- Stiffens the joint between a machine's levelling foot and its welded frame.
- The foot screws into a steel lug, 72 x 72 x 6 mm, welded edge-on to the side of a 40 x 40 x 2 mm square tube.
- Datum: the lug's top face where it meets the tube. The tube's flat wall runs 25 mm up from there, and the lug reaches 72 mm out.
- The foot's M16 thread is in the middle of the lug, 36 mm from the wall. A weld nut, 24 mm across flats, stands on the lug there.
- Two of these pieces serve each foot, one on either side of the nut.
- Load: 600 N upward at the foot, when an uneven floor leaves the machine on two feet.
- Indoors. The welded frame is painted as a whole.
- 1600 a year.

The foot's 600 N acts 36 mm out, a moment of 21.6 N m. The lug alone would bring that into a 2 mm wall over only 6 mm of height, as a couple of some 3600 N. The gusset spreads it over the wall.

It is 24 mm high, which stays on the tube's flat, and 60 mm long, so it runs well past the foot. Two of them at the root have a section modulus of 2 x 6 x 24² / 6 = 1152 mm³, so the stress is about 19 MPa even without help from the lug. The height tapers with the moment and ends in a blunt 6 mm edge.

I cut it from 6 mm S235 plate by laser. That is the lug's own thickness and a steel that welds readily to the tube. It needs no holes or folds, and it is coated with the frame after welding.

The model, in build123d:

```python
"""Foot gusset. Spreads the foot's load over the height of the tube's wall."""

from build123d import *

PLATE = 6
GUSSET = (60, 24)
UP = (0, 0, 1)
RIGHT = (1, 0, 0)
BACK = (0, 1, 0)


def about(size, middle=0):
    return middle - size / 2, middle + size / 2


def outline(points):
    return Face(Wire.make_polygon(points)) if sum(a[0] * b[1] - a[1] * b[0] for a, b in zip(points, points[1:] + points[:1])) > 0 else outline(points[::-1])


def push(face, axis, span, mode=Mode.ADD):
    """Extrudes a flat face along an axis. Its two coordinates are the other two axes, in order."""
    plane, way = {"x": (Plane.YZ, RIGHT), "y": (Plane.XZ, BACK), "z": (Plane.XY, UP)}[axis]
    extrude(Pos(Vector(way) * min(span)) * (plane * face), amount=abs(span[1] - span[0]), dir=way, mode=mode)


with BuildPart() as part:
    push(outline([(0, 0), (GUSSET[0], 0), (GUSSET[0], PLATE), (PLATE, GUSSET[1]), (0, GUSSET[1])]), "y", about(PLATE))

result = part.part
```
